Lever that links a micro servo's output shaft to the pushrod of a model aircraft's control surface. Heights are from the top end of the shaft.

- Shaft: 24-tooth spline, 3.9 mm over the teeth, 3.44 mm at the roots, running 3.5 mm down. Below it, the case's top lies at −3.7 mm.
- Fixing: M2 × 5 screw, head 3 × 1 mm, thread 4.2 mm deep in the shaft.
- Headroom: 5 mm above the shaft's end, screw head included.
- Pushrod: 1 mm wire end, 18 mm of travel over ±60°, with smaller throws to choose from.
- Pushrod force 5 N in flight; knocks up to 0.28 N·m.
- Outdoors, often damp.
- 200,000 a year, and users swap it by hand.

Travel settles the length: 18 / (2 sin 60°) = 10.4 mm. The outer hole sits at 12.4 mm and gives 21.5 mm of travel; holes at 10.1, 7.8 and 5.5 mm give the smaller throws. They are 1.2 mm wide for the 1 mm wire.

Moulded PA6 forms the spline socket without machining. The socket follows the shaft's teeth with 0.02 mm of play on the diameter, and its mouth is flared so that it finds the shaft. A 7.3 mm hub leaves 1.7 mm of nylon around the spline.

The knock puts 23 N on the outer hole. The blade is 1.2 mm thick and widens toward the hub; just outside the hub it is 5.4 mm wide and bends at 23 × 8.7 / 5.8 = 35 MPa. Damp nylon yields at about 40 MPa, so the margin is small. The innermost hole, where the knock is 51 N, must be tested.

The 1.6 mm web over the shaft leaves 3.4 mm of screw in the thread. The hub ends 0.4 mm above the case.

The model, in build123d:

```python
"""Arm."""

import functools
import math
from build123d import *

EDGE_R = 0.2
LEAD_IN = 0.3
BEARING_BORE = 4
SPLINE_TEETH = 24
SPLINE_D = 3.9
SPLINE_ROOT = 3.44
SHAFT_TOP = 30.8
SPLINE_PLAY, SPLINE_CREST = 0.02, 3.6  # in the arm, and the bore over its teeth
ARM_SCREW_D = 2
ARM_TOP = 32.4
HUB_D = 7.3
HUB_H = 4.9
BLADE_T = 1.2
BLADE_ROOT, TIP_X, TIP_R, BLADE_BLEND = 3, 13, 1.85, 3
LINK_HOLE, LINK_FIRST, LINK_PITCH, LINK_COUNT = 1.2, 5.5, 2.3, 4
UP = (Align.CENTER, Align.CENTER, Align.MIN)
DOWN = (Align.CENTER, Align.CENTER, Align.MAX)


def level(z):
    return Plane.XY.offset(z)


def spline(play=0):
    """The spline's section: vee teeth with a land on each crest."""
    step = 360 / SPLINE_TEETH
    corners = ((SPLINE_ROOT, -step / 2), (SPLINE_D, -step / 15), (SPLINE_D, step / 15))
    with BuildSketch() as section:
        Polygon(*[Vector((d + play) / 2, 0).rotate(Axis.Z, k * step + turn) for k in range(SPLINE_TEETH) for d, turn in corners], align=None)
    return section.sketch


@functools.cache
def arm_skin():
    """z = 0 is the arm's top face."""
    slope = math.asin((BLADE_ROOT - TIP_R) / TIP_X)
    side = Vector(math.sin(slope), math.cos(slope))
    tip = Vector(TIP_X, 0) + side * TIP_R
    neck = side * BLADE_ROOT + Vector(side.Y, -side.X) * math.sqrt((HUB_D / 2) ** 2 - BLADE_ROOT**2)
    with BuildPart() as arm:
        with BuildSketch() as plan:
            with BuildLine():
                ThreePointArc(neck, (-HUB_D / 2, 0), (neck.X, -neck.Y))
                ThreePointArc(tip, (TIP_X + TIP_R, 0), (tip.X, -tip.Y))
                Line(neck, tip)
                Line((neck.X, -neck.Y), (tip.X, -tip.Y))
            make_face()
            fillet(plan.vertices().sort_by(Axis.X)[:2], BLADE_BLEND)
        extrude(amount=BLADE_T, dir=(0, 0, -1))
        fillet(arm.edges().group_by(Axis.Z)[-1], EDGE_R)
        with Locations((0, 0, -BLADE_T)):
            Cone(HUB_D / 2 - 0.05, HUB_D / 2, HUB_H - BLADE_T, align=DOWN)
        fillet(arm.edges().group_by(Axis.Z)[0], EDGE_R)
    return arm.part


socket = SHAFT_TOP - ARM_TOP
with BuildPart() as arm:
    add(arm_skin())
    with Locations([(LINK_FIRST + k * LINK_PITCH, 0, 0) for k in range(LINK_COUNT)]):
        Hole(LINK_HOLE / 2)
    Hole(ARM_SCREW_D / 2 + 0.1)
    with BuildSketch(level(socket)):  # snug on the spline's flanks
        add(spline(SPLINE_PLAY))
        Circle(SPLINE_CREST / 2)
    extrude(amount=-HUB_H - socket, mode=Mode.SUBTRACT)
    with Locations((0, 0, -HUB_H)):
        Cone(BEARING_BORE / 2 + LEAD_IN, BEARING_BORE / 2 - 0.5, 0.5 + LEAD_IN, align=UP, mode=Mode.SUBTRACT)

result = arm.part
```
